- The outer arm of a folding spraying drone, between its fold and its motor. Leads and a spray hose run inside.
- Datum: the tube's fold end, x outward along its axis.
- x = 0 to 77: socket for 38.1 mm outside diameter, with a shoulder at 0. Two 4 mm rivets on the left side, looking outward (+y), at x = 20 and 29.
- x = 197 to 207 and 319 to 350: the motor mount's strap and clamp, same diameter, no shoulder. A 5 mm peg enters from above at 336.
- Leads leave upward at x = 218 through a 24 mm rubber plug, and the hose downward at x = 270 through a grommet for a 20 mm hole.
- Rotor axis at x = 374: up to 150 N upward.
- Spray and washing.
- 8,000 a year.

The diameter is given, and 352 mm reaches just past the clamp, leaving material and wall. I take drawn 6061-T6 with a 1 mm wall: about 110 g, sawn, drilled and anodised against the spray.

Bending is greatest where the socket ends: 150 N x 297 mm = 44.6 N m. The section modulus is 1,053 mm³, so 42 MPa. The 24 mm hole cuts the modulus to about 520 mm³, but there the lever is only 156 mm: 45 MPa, even if the mount beside it carries nothing. The hole's edge sees a few times that, still below the alloy's 275 MPa yield. The two large holes lie 52 mm apart on opposite sides, so they don't share a section.

The rivet holes are 4.1 mm, at the side, where vertical bending is nil. With the 5.2 mm peg hole they set the rotor's axis upright. The price of the thin wall is that an overtightened clamp dents it.

The model, in CadQuery:

```python
"""Arm tube."""

import cadquery as cq

FOLD_R = 326
MOTOR_R = 700
RIVET_X = (20, 29)
RIVET_D = 4
RIVET_SEAT = 21.2
TUBE_D, TUBE_WALL = 38.1, 1
TUBE_END = -22
TUBE_LENGTH = MOTOR_R + TUBE_END - FOLD_R
LEAD_X, HOSE_X, TUBE_HOLE_D, KEY_X, KEY_D = -156, -104, 20, -38, 5
LEAD_HOLE_D = 24


def make_arm_tube():
    tube = cq.Workplane("YZ").circle(TUBE_D / 2).circle(TUBE_D / 2 - TUBE_WALL).extrude(TUBE_LENGTH)

    for x, s, d in ((LEAD_X, 1, LEAD_HOLE_D), (HOSE_X, -1, TUBE_HOLE_D), (KEY_X, 1, KEY_D + 0.2)):
        tube = tube.cut(
            cq.Workplane("XY", origin=(MOTOR_R - FOLD_R + x, 0, s * TUBE_D / 2)).circle(d / 2).extrude(-s * 10)
        )

    # they clock the tube, and so the rotor's axis, to the hinge pin
    rivet_holes = (
        cq.Workplane("XZ", origin=(0, RIVET_SEAT, 0))
        .pushPoints([(x, 0) for x in RIVET_X])
        .circle((RIVET_D + 0.1) / 2)
        .extrude(6)
    )
    return tube.cut(rivet_holes)


result = make_arm_tube()
```
